- A sheet of the rotor core in a servo motor. The core is three packs, 25 mm long each.
- Shaft: seat 15.022 mm, onto which the packs are pressed. Each pack has its own 2 mm key, reaching to 8.3 mm from the axis; all three keys stand at the same angle.
- Magnets: eight round each pack, 8 mm wide and 3 mm thick, flat underneath. They are bonded on, evenly spaced, to 28 mm over their tops. North and south alternate.
- The magnet rows of successive packs must stand 5° apart, to smooth the torque.
- Load: 2.34 N m for each pack, at up to 6,600 rpm.
- Quantity: 1.2 million sheets a year.
- Mixing up packs at assembly should not be possible.

If each pack needed its own sheet, there would be three dies and three stocks to confuse. Instead every sheet has three key notches, 95° apart. Two magnet pitches make 90°, which keeps the magnets in line, and the remaining 5° is the wanted step. Identical packs cannot be mixed up; they take the key in different notches. A pack can still be put on by the wrong notch, so that must be checked at assembly.

The sheet is 0.5 mm M400-50A, pierced and blanked in one progressive die, and bonded into packs by its varnish. The 15 mm bore is shaved, since a press fit of 0.022 mm cannot live with a torn edge.

Eight flats, 22 mm across, carry the magnets. Between them stand ridges out to a 24.6 mm circle, with 8.1 mm from ridge to ridge, so each magnet finds its place without a jig. The notches are 2.04 mm wide and end at 8.5 mm, leaving about 2.4 mm of steel under the magnets.

The part in build123d (millimetres):

```python
"""Rotor lamination."""

import math
from build123d import *

CORE_BORE = 15
STACKS = 3
SHEET = 0.5  # laminations of rotor and stator
POLES = 8
CORE_AF = 22
MAGNET_W = 8
ROTOR_D = 28
RIDGE_D, MAGNET_PLAY = 24.6, 0.1  # ridges on the core's corners locate the magnets
NOTCH_W, NOTCH_TO = 2.04, 8.5
PUNCH_R = 0.25
TEETH = 12
SKEW = 360 / math.lcm(TEETH, POLES) / STACKS
PACK_TURNS = [(k - 1) * (2 * 360 / POLES + SKEW) for k in range(STACKS)]  # each pack takes the key in a notch of its own


def at_angle(radius, degrees, z=0):
    return (radius * math.cos(math.radians(degrees)), radius * math.sin(math.radians(degrees)), z)


def rotor_outline():
    """Eight flats for the magnets, with a ridge between each two."""
    with BuildSketch() as outline:
        Circle(RIDGE_D / 2)
        with PolarLocations(CORE_AF / 2, POLES):
            Rectangle(ROTOR_D, MAGNET_W + MAGNET_PLAY, align=(Align.MIN, Align.CENTER), mode=Mode.SUBTRACT)
        fillet(outline.vertices(), PUNCH_R)
    return outline.sketch


def key_notches():
    with BuildSketch() as notches:
        for turn in PACK_TURNS:
            with Locations(Location(at_angle(NOTCH_TO, turn), (0, 0, turn))):
                RectangleRounded(NOTCH_W, NOTCH_W, PUNCH_R, align=(Align.MAX, Align.CENTER))
    return notches.sketch


with BuildPart() as lamination:
    extrude(rotor_outline(), amount=SHEET)
    Hole(CORE_BORE / 2)
    extrude(key_notches(), amount=SHEET, mode=Mode.SUBTRACT)

result = lamination.part
```
